- Lies across the open lower end of a small air cylinder, guides its piston rod and carries two swinging jaws.
- Datum: cylinder axis and lower face (z 0). The cylinder's flange is 35 mm across and has holes for M2.5 screws at x ±14.
- The rod is 6.44 mm thick. The piston's 9.2 mm shoulder lands on this part at the end of its stroke, and a 13 mm spring stands on it with up to 49 N.
- Jaws: 5 mm thick, on 2.5 mm pins 12 mm long at x ±17, z −8.1. Their levers reach in to the axis, with upper edges at z −5.3, and swing 9°.
- Each jaw passes 75 N upward when a component is pressed in.
- Must keep its fits over millions of strokes.
- 200 a year.

Rod guide and jaw pivots must stay true to each other, so both are cut in one milled piece, 12 mm thick. Tempered 420 stainless steel, with about 600 MPa of yield, resists wear in the small bores and needs no coating.

The middle is a 3 mm bar with a reamed 6.5 mm hole for the rod. It also carries the spring and stops the piston. Below the bar a window leaves the levers free to swing.

At each end a fork holds a jaw in a 5.1 mm slot between cheeks 3.45 mm thick. The slot's roof is at z −4.2, about 1 mm above the levers. The pins sit in 2.48 mm reamed holes, so they stay put while the jaws turn on them. Besides its jaw's 75 N, each pin bears up to half of the spring's 49 N, which draws the levers up through the piston. It presses on the cheeks with at most (75 + 24.5) / (2.5 × 6.9) = 5.8 MPa.

The pivots lie under the flange's rim, so the push goes almost straight up into the cylinder. The M2.5 threads have 4.2 mm of depth above the slots.

The model, in FreeCAD:

```python
"""Gripper yoke. Guides the piston rod; its two forks carry the jaws. z = 0 lies 17.3 above the cylinder's lower face."""

import math

import FreeCAD as App
import Part
from FreeCAD import Vector

TIGHT = 0.02
CYLINDER_FLANGE = 35
CYLINDER_LOW = -17.3
CYLINDER_SCREW_X = 14
PISTON_ROD = 6.5
YOKE_HALF = 6
YOKE_BAR = 3
YOKE_PIVOT = (17, -25.4)
YOKE_EYE = 4.2
YOKE_WINDOW = 13
YOKE_SLOT_Z = -21.5
JAW_THICK = 5
PIN = 2.5
UP = Vector(0, 0, 1)
PLUS_Y = Vector(0, 1, 0)


def both(size, about=0):
    return about - size, about + size


def outline(points):
    """A closed outline through (x, z), or (x, z, radius) at a rounded corner."""
    corners = [Vector(p[0], 0, p[1]) for p in points]
    edges = []
    bends = []
    for i, here in enumerate(corners):
        if len(points[i]) == 3:
            radius = points[i][2]
            back = (corners[i - 1] - here).normalize()
            ahead = (corners[(i + 1) % len(corners)] - here).normalize()
            angle = back.getAngle(ahead) / 2
            reach = radius / math.tan(angle)
            middle = here + (back + ahead).normalize() * (radius / math.sin(angle) - radius)
            bends.append((here + back * reach, middle, here + ahead * reach))
        else:
            bends.append((here, None, here))
    for i, (start, middle, end) in enumerate(bends):
        edges.append(Part.LineSegment(bends[i - 1][2], start).toShape())
        if middle is not None:
            edges.append(Part.Arc(start, middle, end).toShape())
    return Part.Face(Part.Wire(edges))


def tapped(spot, way, size, depth):
    """Room of a through thread that opens toward way."""
    return Part.makeCylinder(size / 2, depth, spot, way * -1)


def reamed(spot, way, d, depth):
    """Room of a through hole for a pin, with a lead-in."""
    lead_in = Part.makeCone(d / 2 + 0.2, d / 2, 0.2, spot, way * -1)
    bore = Part.makeCylinder(d / 2, depth - 0.2, spot - way * 0.2, way * -1)
    return lead_in.fuse(bore)


def yoke_outline():
    (x, z), top, under = YOKE_PIVOT, CYLINDER_LOW, CYLINDER_LOW - YOKE_BAR
    half = [(CYLINDER_FLANGE / 2, top), (x + YOKE_EYE + 0.3, z + 1.5, 4), (x + YOKE_EYE - 0.7, z - YOKE_EYE + 0.5, 2.5), (x - 3, z - YOKE_EYE + 0.5, 2.5),
            (YOKE_WINDOW, z + 2.8, 2.5), (YOKE_WINDOW - 3, under, 2.5)]
    return outline([*half, *((-a, *rest) for a, *rest in reversed(half))])


def fork_gap(low, high):
    length = YOKE_PIVOT[0] + 2.5 * YOKE_EYE
    width = JAW_THICK / 2 + 0.05
    return Part.makeBox(2 * length, 2 * width, high - low, Vector(-length, -width, low))


x, z = YOKE_PIVOT
yoke = yoke_outline()
yoke.translate(Vector(0, -YOKE_HALF, 0))
yoke = yoke.extrude(Vector(0, 2 * YOKE_HALF, 0))
yoke = yoke.cut(fork_gap(2 * z, YOKE_SLOT_Z))
yoke = yoke.cut(reamed(Vector(0, 0, CYLINDER_LOW), UP, PISTON_ROD, YOKE_BAR))
for a in both(CYLINDER_SCREW_X):
    yoke = yoke.cut(tapped(Vector(a, 0, CYLINDER_LOW), UP, 2.5, CYLINDER_LOW - YOKE_SLOT_Z))
for a in both(x):
    yoke = yoke.cut(reamed(Vector(a, YOKE_HALF, z), PLUS_Y, PIN - TIGHT, 2 * YOKE_HALF))

result = yoke
Part.show(result)
```
